- Holds together the outer rings of five thrust bearings in a press drive with built-in force measurement.
- Datum: its rear end, z forward.
- Sensor ring behind: M92 x 1.5 outside, up to z 12, then a 89.94 mm nose that presses on the bearings at z 22. Tightened to 200 N m.
- Bearings: 90 mm outside, 100 mm long together, z 22 to 122. Their inner rings turn; so does the screw's 54 mm shoulder in front.
- Press force goes from the bearings straight into the sensor ring. The sleeve takes the clamping and a 5 kN pull.
- It must not touch the housing: bore 98 mm to z 136, then 95.
- In front, a rubber buffer, 82 / 62 x 10, must meet the ram's carrier at z 177.
- 200 a year.

If this sleeve touched the housing, some force could slip past the sensor. I make it 97.6 mm outside, which leaves 0.2 mm all round and 3.8 mm of wall over the bearings. It ends at z 134, 2 mm before the housing's step. Beyond that a 90 mm nose runs on to z 170 with 2.5 mm of air.

The loads are only clamping and pull, so C45 is enough. The nose is turned first and then held, so that thread, bearing seat and outside are cut in one chucking and run true to each other.

At z 122 a step stops the front bearing. A 76 mm relief keeps it to the outer ring, and a 66 mm bore lets the turning shoulder through. The nose's end has a recess 3 mm deep, where the buffer is glued; its face then lies at z 177.

Two 8 mm holes in the nose take a hook spanner for the 200 N m.

The part in build123d (millimetres):

```python
"""Bearing sleeve."""

import math
from build123d import *

POINT = 0.3  # height of a 118 degree drill point, in diameters
LEAD_IN = 0.8  # chamfer on seats, spigots and bores
OVERRUN = 3
ROOM_D = 98
ROOM_L = 224
RELIEF_W = 4
BUFFER_D = 82
BUFFER_T = 10
BUFFER_SINK = 3
CARRIER_X = 268
RING_X = 30
RING_L = 80
WAIST_TO = 56
RING_M = 92
THRUST_D, THRUST_W, THRUST_X, THRUSTS, THRUST_RELIEF_D = 90, 20, RING_X + RING_L, 5, 76
THRUST_END = THRUST_X + THRUSTS * THRUST_W
SLEEVE_X, SLEEVE_D, SLEEVE_THREAD_L = RING_X + WAIST_TO + 2, ROOM_D - 0.4, 13
SLEEVE_L = CARRIER_X - OVERRUN - BUFFER_T + BUFFER_SINK - SLEEVE_X
SLEEVE_STEP, SLEEVE_NOSE_D, SLEEVE_BORE = ROOM_L - 2 - SLEEVE_X, 90, 66
HOOK_Z, HOOK_D, HOOK_DEPTH = 150, 8, 6  # a hook spanner takes the sleeve here


def polar(radius, angle):
    return radius * math.cos(math.radians(angle)), radius * math.sin(math.radians(angle))


def contour(start, *steps, way=1):
    """Corners (r, z) of a stepped round. A step: diameter, the z it runs to, chamfers at its start and end."""
    points, z = [], start
    for d, to, first, last in ((*step, 0, 0)[:4] for step in steps):
        r = d / 2
        points += [(r - way * first, z), (r, z + first)] if first else [(r, z)]
        points += [(r, to - last), (r - way * last, to)] if last else [(r, to)]
        z = to
    return [p for p, q in zip(points, [None, *points]) if p != q]


def bore(start, *steps):
    return contour(start, *steps, way=-1)


def section(outside, inside=None):
    """Half section of a turned piece, to be revolved about Z."""
    inside = inside or [(0, outside[0][1]), (0, outside[-1][1])]
    return Plane.XZ * Face(Wire.make_polygon([*outside, *reversed(inside)]))


def radial(angle, radius, z):
    """A place on a round piece that looks outward, with its X along the axis."""
    return Location(Plane((*polar(radius, angle), z), x_dir=(0, 0, 1), z_dir=(*polar(1, angle), 0)))


class Drilled(BasePartObject):
    """A hole down from each place, in steps of (diameter, depth), with a chamfered mouth and the drill's point."""

    def __init__(self, *steps, mouth=0.0, point=True):
        corners = bore(0, (*steps[0], mouth), *steps[1:])
        tip = steps[-1][1] + point * POINT * steps[-1][0]
        outline = [(0, 0, 0), *[(r, 0, -z) for r, z in corners], (0, 0, -tip)]
        super().__init__(Solid.revolve(Face(Wire.make_polygon(outline)), 360, Axis.Z), mode=Mode.SUBTRACT)


SLEEVE_OUTSIDE = contour(0, (SLEEVE_D, SLEEVE_STEP, 0.5, LEAD_IN), (SLEEVE_NOSE_D, SLEEVE_L, 0, LEAD_IN))
SLEEVE_INSIDE = bore(0, (RING_M, SLEEVE_THREAD_L, 0.5), (RING_M + 0.5, SLEEVE_THREAD_L + RELIEF_W), (THRUST_D, THRUST_END - SLEEVE_X, 0.2),
                     (THRUST_RELIEF_D, THRUST_END - SLEEVE_X + 3), (SLEEVE_BORE, SLEEVE_L - BUFFER_SINK), (BUFFER_D, SLEEVE_L, 0, 0.5))

with BuildPart() as sleeve:
    revolve(section(SLEEVE_OUTSIDE, SLEEVE_INSIDE), Axis.Z)
    with Locations(*[radial(a, SLEEVE_NOSE_D / 2, HOOK_Z) for a in (0, 180)]):
        Drilled((HOOK_D, HOOK_DEPTH))

result = sleeve.part
```
